In the pelvis of a toy robot the mounts of the two legs must share one straight hip axle and keep the same angle about it. Measured from the middle of that axle, a knurled 5 mm steel pin comes in from each side and ends 0.5 mm short of the middle; the hip mounts that carry the pins stand with their faces 9 mm out. Each mount also has a 4 mm peg, 16 mm behind the axle, reaching in from 6.2 to 2.2 mm. A rocker with a 4.6 mm bore swings 5 degrees each way on a fore-and-aft axis and fills the space from 4.9 to 14.4 mm ahead; beyond it, from 14.6 mm, the pelvis has a 4.65 mm hole. The pelvis holds the mounts about 15 mm out, so a 20 N sideways push on a foot 161 mm below brings 1.6 N m of bending to the middle. Yearly need: 60,000.

One acetal injection moulding does three jobs: it joins the pins, clocks the mounts and carries the rocker. Acetal suits the press fits and lets the rocker turn easily.

The tube is 18 mm long, to fill the space between the mounts, and 9.2 mm across. Its 4.92 mm bore grips each knurled pin over about 6 mm, with a lead-in at both ends. In the middle, where the pins don't meet, the tube alone takes the bending: 1,600 N mm over a modulus of 70 mm³ is 23 MPa, about a third of acetal's yield.

Behind it, on a 2.2 mm web, an eye with a 4.15 mm bore takes both pegs, so the two mounts stay aligned. Ahead, a 4.4 mm journal passes through the rocker and 3.4 mm into the pelvis, so it is held at both ends. The mould parts through the middle and is gated on the eye.

CAD program (build123d, mm):

```python
"""Hip sleeve. Both legs are pressed into it, so that their hip pins are one axle. Its rear eye takes the mounts' pegs, its journal the rocker."""

import math
from build123d import *

LINK_X = 16
MOUNT_IN = 9
HIP_PIN = (5, 44)
SLEEVE_D = 9.2
PIN_PLAY, KNURL_BITE = 0.15, 0.08  # on the diameter: the eye's play on the mounts' pegs, the tube's bite on the knurled pins
MOUNT_PEG = (4, 6.2, 2.2)  # its diameter, root and tip: it clocks the mount in the sleeve
ROCKER_AHEAD = 12.5
ROCKER_T = 3.8
ROCKER_PIVOT = 4.4


def tan(degrees):
    return math.tan(math.radians(degrees))


def rect(x0, x1, y0, y1):
    return [(x0, y0), (x1, y0), (x1, y1), (x0, y1)]


def grown(points, by):
    """An outline moved outward."""
    after = [*points[1:], points[0]]
    turn = math.copysign(1, sum(a[0] * b[1] - a[1] * b[0] for a, b in zip(points, after)))
    outs = [Vector(b[1] - a[1], a[0] - b[0]).normalized() * turn for a, b in zip(points, after)]
    return [tuple(Vector(p) + (m + n) * (by / (1 + m.dot(n))))[:2] for p, m, n in zip(points, [outs[-1], *outs], outs)]


def faceted(rings):
    sides = ([low[k - 1], low[k], high[k], high[k - 1]] for low, high in zip(rings, rings[1:]) for k in range(len(low)))
    return Solid(Shell([Face(Wire.make_polygon(f)) for f in (rings[0], rings[-1], *sides)])).fix()


def slab(points, half, draft=1):
    """An outline on the parting extruded both ways, narrowing by the draft."""
    return faceted([[Vector(*p, z) for p in grown(points, -abs(z) * tan(draft))] for z in (-half, 0, half)])


def turned(profile, axis="z", at=(0, 0, 0)):
    """A profile of (radius, place along the axis) revolved; it closes on the axis unless it is a ring."""
    way, out = {"x": (Vector(1, 0, 0), Vector(0, 1, 0)), "y": (Vector(0, 1, 0), Vector(1, 0, 0)), "z": (Vector(0, 0, 1), Vector(1, 0, 0))}[axis]
    return Solid.revolve(Face(Wire.make_polygon([Vector(at) + out * r + way * h for r, h in profile])), 360, Axis(at, way))


def both_faces(half):
    return [*half, *((r, -z) for r, z in half[-2:0:-1])]


bore, r, (peg, root, _), tip = (HIP_PIN[0] - KNURL_BITE) / 2, SLEEVE_D / 2, MOUNT_PEG, -ROCKER_AHEAD - ROCKER_T / 2 - 3.6
eye, half = peg / 2 + PIN_PLAY / 2, root - 0.2
with BuildPart() as sleeve:
    with BuildSketch(Plane.XZ):
        Polygon(*both_faces([(bore, 0), (bore, MOUNT_IN - 1.5), (bore + 0.3, MOUNT_IN), (r - 0.1, MOUNT_IN), (r, 0)]), align=None)
    revolve(axis=Axis.Z)
    add(turned(both_faces([(eye, 0), (eye + 0.06, half - 0.3), (eye + 0.36, half), (eye + 1.7, half), (eye + 1.8, 0)]), "z", (LINK_X, 0, 0)))
    add(slab(rect(r - 1, LINK_X - eye - 1, -1.1, 1.1), half - 1, 0.6))
    add(turned([(0, 1 - r), (ROCKER_PIVOT / 2, 1 - r), (ROCKER_PIVOT / 2, tip + 0.8), (ROCKER_PIVOT / 2 - 0.6, tip), (0, tip)], "x"))

result = sleeve.part
```
